Design the port of a 200 mm vacuum gate valve, two to a valve and 1,200 a year, so that the same piece serves as the gate's seat on one side and as the backing face for its counter ring on the other. With heights from the valve's middle plane, the outer face at 40 mm is ISO 1609 ISO-F 200 (285 mm outside, 12 blind M10 on 260 mm, centring recess), the inner face at 11.5 mm meets a seal cord on a 228 mm circle or a ring of 198 to 245 mm, and a 4 mm body wall with a 252.4 mm hole lies between heights 12 and 16. The two inner faces must end up 23 ± 0.05 mm apart in the finished body, which sees 1e-7 mbar, 150 °C and up to 6.5 kN on the shut gate (0.16 × π/4 × 228²).

The inner face has to be flat and true after the body has been welded, so the weld must stay away from it. A 252 mm spigot fills the hole in the wall. The seat is only 242 mm across and, once faced, still stands 0.5 mm proud of the spigot, so the seam runs 5 mm outside it and a tool can face the seat without touching the weld. Both seats are faced in one set-up, which holds the 23 mm between them. The model shows the piece as turned, with 1 mm of stock there: its seat lies at 10.5 mm and comes to 11.5 mm after welding. Turned straight to 11.5 mm, it would have nothing left to face, and a weld that moved it by only 0.1 mm would break the ± 0.05 mm.

The faced flat runs from 202 to 242 mm. That takes the cord on 228 mm and gives the counter ring a broad bearing.

The piece is round, so it is turned from 304, which welds to the body and suits vacuum and baking. The outer face follows the standard, with a recess of 213.2 mm, 4.5 mm deep. The M10 threads are 15 mm deep, and their drill points stop more than 3 mm short of the back, so no bolt hole can leak.

The model, in build123d:

```python
"""Port flange. Its inner face is the seat on one side of the valve and backs the counter ring on the other."""

from math import cos, radians, sin, tan
from build123d import *

BORE, FLANGE_D, FACE_Z = 200, 285, 40
RECESS_D, RECESS_DEPTH = 213.2, 4.5
PORT_PCD, PORT_BOLTS = 260, 12
SEAT_Z, SEAT_D = 11.5, 242  # both seats are faced after welding, in one set-up, 23 +-0.05 apart
FLANGE_SPIGOT = 252  # keeps the weld outside the seat and below it
WALL_Z = 16
SHEET = 4  # sags 0.7 under vacuum
INNER_Z = WALL_Z - SHEET
PORT_TAP = (10, 8.5, 15, 19)


def circle_of(radius, count, start=0):
    return [(radius * cos(radians(start + k * 360 / count)), radius * sin(radians(start + k * 360 / count))) for k in range(count)]


PORT_HOLES = circle_of(PORT_PCD / 2, PORT_BOLTS, 180 / PORT_BOLTS)


def turned(*points):
    """A profile of (radius, z), revolved about z."""
    with BuildPart(mode=Mode.PRIVATE) as part:
        with BuildSketch(Plane.XZ):
            with BuildLine():
                Polyline(*points, close=True)
            make_face()
        revolve()
    return part.part


def drilled(d, depth, angle=140):
    """A hole from z = 0 down, with the drill's point."""
    return turned((0, 0), (d / 2, 0), (d / 2, -depth), (0, -depth - d / 2 / tan(radians(angle / 2))))


def tapped(d, core, thread, depth, angle=140):
    return drilled(core, depth, angle) + turned((0, 0), (d / 2, 0), (d / 2, -thread), (0, -thread))


stock = 1  # on the seat, faced off after welding; 0 shows the seat as finished

r, bore = FLANGE_D / 2, BORE / 2
with BuildPart() as flange:
    add(turned((bore + 1 + stock, SEAT_Z - stock), (SEAT_D / 2, SEAT_Z - stock), (SEAT_D / 2, INNER_Z), (FLANGE_SPIGOT / 2, INNER_Z), (FLANGE_SPIGOT / 2, WALL_Z),
               (r - 9, WALL_Z), (r, WALL_Z + 9), (r, FACE_Z - 1), (r - 1, FACE_Z),
               (RECESS_D / 2, FACE_Z), (RECESS_D / 2, FACE_Z - RECESS_DEPTH), (bore, FACE_Z - RECESS_DEPTH), (bore, SEAT_Z + 1)))
    with Locations((0, 0, FACE_Z)), Locations(PORT_HOLES):
        add(tapped(*PORT_TAP), mode=Mode.SUBTRACT)

result = flange.part
```
